- Sets how deep a sprue picker's arm dives: it rides on the arm's guide tube and lands on the carriage below. Setters move it by hand, without tools.
- Datum: the tube's axis; x right, y back.
- Tube: 20 mm, hardened and ground, upright.
- Landing: first on a shock absorber's 12 mm head at x 0, y 32, then flat on the carriage.
- Room at the landing: clamps 34 mm high stand at x −28 and x 15, the right one as far back as y 23.5. Higher up, a cylinder begins at x 19.
- Clamping lever: M6 with a 25 mm stud and a 45 mm handle, reached from the left.
- Each landing: 6.6 J over 11 mm, about 600 N along the tube, every few seconds.
- 400 a year.

A slipping block would send the gripper too deep, so clamping force matters most. The block is milled from 6061-T6, 30 mm high round the tube, with a 20.03 mm bore and a 1.5 mm slit running back from it to the rear face.

The M6 lever crosses the slit at y 22, clear in the left half and threaded in the right. A hand force of 100 N on 45 mm gives 4.5 N m, and 4.5 / (0.2 × 6 mm) is 3.75 kN. At a friction of 0.1 the two halves hold 750 N, against 600 N. The screw's distance from the 4 mm web at the front adds to that. Slip still has to be tested with real setters.

The block runs back to y 40, so the absorber head at y 32 lands within it, across the slit. The landing is off the axis and tilts the block, which the 30 mm bore length takes up.

It is 26 mm wide, leaving 2 mm to the nearer clamp and 6 mm to the cylinder. That holds only while the block stands square, and nothing on the round tube keeps it so. Turned clockwise by about 5°, seen from above, a plain block strikes the top of the right clamp, 34 mm too high and without the absorber. So a saddle reaches over that clamp, 36 to 46 mm up, and lies 1 mm off the cylinder. It stops the block at 3° either way, where the right clamp is still 0.7 mm off. It stands on the right half alone, so the slit still closes, and it is hollowed to 27 mm to clear the 26 mm cap on the tube's top.

At the deepest settings the saddle stands up to 38 mm above the cylinder's cap, where it would stop against nothing. The cap's designer is therefore asked for a cap 60 mm high instead of 10, and 32 mm thick like the cylinder. Its air fitting and tube rise by 50 mm.

Clamped while it touches, the saddle would rub along the cylinder at every stroke, so the setter must leave a gap that can be seen. The setting instructions also have the setter lower the arm by hand after every setting, with the air off, until the block is seen to pass between the clamps. With the air off a spring lock holds the raised arm, so the setter must take hold of the arm before pulling the lock's ring, or it drops.

The part in build123d (millimetres):

```python
"""Stroke block."""

import math
from collections import namedtuple
from build123d import *

UP = (0, 0, 1)
DOWN = (0, 0, -1)
RIGHT = (1, 0, 0)
LEFT = (-1, 0, 0)
BACK = (0, 1, 0)
CUT = Mode.SUBTRACT
COARSE = {3: 0.5, 4: 0.7, 5: 0.8, 6: 1, 8: 1.25, 10: 1.5, 12: 1.75, 16: 2}
CLEAR = {3: 3.4, 4: 4.5, 5: 5.5, 6: 6.6, 8: 9, 10: 11}
LEAD = 0.5  # lead-in on seats and shaft ends
RAMP_ANGLE = 30
SLIT = 1.5
DRILL_POINT = 0.3  # of the diameter
Bore = namedtuple("Bore", "kind at way d depth through pitch ramp", defaults=(False, 0, 0))


def sunk(at, way, d, depth):
    return Bore("sink", at, way, d, depth)


def seat(at, way, d, depth, through=False):
    """A reamed or bored hole with a lead-in."""
    return Bore("seat", at, way, d, depth, through)


def tapped(at, way, d, depth, through=False, pitch=0):
    return Bore("tap", at, way, d, depth, through, pitch or COARSE[d])


def tap_drill(hole):
    return round((hole.d - hole.pitch) * 20) / 20


def about(x, y, r=0):
    """The corners of a rectangle, each with its radius."""
    return [(x[0], y[0], r), (x[1], y[0], r), (x[1], y[1], r), (x[0], y[1], r)]


TUBE_D = 20
DAMPER_Y = 32
STROKE_H = 30
STROKE_HALF = 13
STROKE_Y = (-14, DAMPER_Y + 8)
STROKE_LEVER_Y = 22
CLAMP_H = 34
CYL_X, CYL_D = 35, 32
CAP_D = 26  # the cap on the tube's top, which the block meets at its highest
SADDLE_X, SADDLE_HALF, SADDLE_Z = (7, 21), 10, (CLAMP_H + 2, CLAMP_H + 12)  # it passes over the clamp, and the cylinder keeps it from turning
SADDLE_FOOT, SADDLE_PLAY = 7, 1
STROKE_HOLES = [seat((0, 0, STROKE_H), DOWN, TUBE_D + 0.03, STROKE_H, True), sunk((-STROKE_HALF, STROKE_LEVER_Y, STROKE_H / 2), RIGHT, CLEAR[6], STROKE_HALF),
                tapped((STROKE_HALF, STROKE_LEVER_Y, STROKE_H / 2), LEFT, 6, STROKE_HALF, True)]
PLANES = {"x": Plane.YZ, "y": Plane.XZ, "z": Plane.XY}


def corners(outline):
    """For each corner of an outline: where its round starts, its middle, and where it ends."""
    for before, here, after in zip(outline[-1:] + outline[:-1], outline, outline[1:] + outline[:1]):
        p, r = Vector(here[:2]), here[2] if len(here) > 2 else 0
        a, b = (Vector(before[:2]) - p).normalized(), (Vector(after[:2]) - p).normalized()
        half = math.acos(max(-1, a.dot(b))) / 2
        yield (p + a * (r / math.tan(half)), p + (a + b).normalized() * (r / math.sin(half) - r), p + b * (r / math.tan(half))) if r else (p, None, p)


def profile(outline):
    """A face from corners (u, v, radius)."""
    rounds, edges = list(corners(outline)), []
    for (start, middle, end), (onward, _, _) in zip(rounds, rounds[1:] + rounds[:1]):
        if middle is not None:
            edges.append(Edge.make_three_point_arc(start, middle, end))
        if (onward - end).length > 1e-6:
            edges.append(Edge.make_line(end, onward))
    return Face(Wire(edges))


def level(axis, at):
    return PLANES[axis].offset(-at if axis == "y" else at)


def prism(outline, axis, start, end, mode=Mode.ADD):
    """Extrudes an outline along an axis; it lies in the two other axes, in the order x, y, z."""
    face = profile(outline) if isinstance(outline, list) else outline
    extrude(level(axis, start) * face, end - start, dir={"x": RIGHT, "y": BACK, "z": UP}[axis], mode=mode)


def turned(section, mode=Mode.ADD, at=(0, 0, 0), way=UP):
    """Revolves a half section of (diameter, height)."""
    face = Plane.XZ * profile([(p[0] / 2, *p[1:]) for p in section])
    revolve(Plane(at, z_dir=way) * face, Axis(at, way), mode=mode)


def lead_of(hole):
    """How much the lead-in widens the radius, and how deep it goes."""
    if hole.ramp:
        return hole.ramp, hole.ramp / math.tan(math.radians(RAMP_ANGLE))
    return (LEAD, LEAD) if hole.kind == "seat" and hole.d >= 8 else (0, 0)


def drill(holes):
    """Cuts holes. Threads are plain at their major diameter; a blind one is drilled three pitches deeper."""
    for h in holes:
        (lead, deep), over = lead_of(h), 0 if h.kind == "groove" else -0.01
        wall = ([(h.d + 2 * lead * (1 - over / deep), over), (h.d, deep)] if lead else [(h.d, over)]) + [(h.d, h.depth)]
        tip = h.depth
        if h.kind == "tap" and not h.through:
            tip = h.depth + 3 * h.pitch
            wall += [(tap_drill(h), h.depth), (tap_drill(h), tip)]
        if h.kind in ("tap", "drill") and not h.through and h.d <= 20:
            tip += DRILL_POINT * wall[-1][0]
        turned([(0, over), *wall, (0, tip)], CUT, h.at, h.way)


with BuildPart() as block:
    prism(about((-STROKE_HALF, STROKE_HALF), STROKE_Y, 3), "z", 0, STROKE_H)
    for side in (-1, 1):  # the saddle's two feet
        near, far = side * SADDLE_FOOT, -side * STROKE_Y[0]
        prism([(SADDLE_X[0], near), (STROKE_HALF, near), (STROKE_HALF, far, 3), (SADDLE_X[0], far)], "z", STROKE_H, SADDLE_Z[1])
    prism(about(SADDLE_X, (-SADDLE_HALF, SADDLE_HALF)), "z", *SADDLE_Z)
    for x, d in ((0, CAP_D + 1), (CYL_X, CYL_D + 2 * SADDLE_PLAY)):  # room for the tube's cap and the cylinder
        turned([(0, STROKE_H), (d, STROKE_H), (d, SADDLE_Z[1] + 1), (0, SADDLE_Z[1] + 1)], CUT, (x, 0, 0))
    prism(about((-SLIT / 2, SLIT / 2), (0, STROKE_Y[1])), "z", 0, STROKE_H, CUT)
    drill(STROKE_HOLES)

result = block.part
```
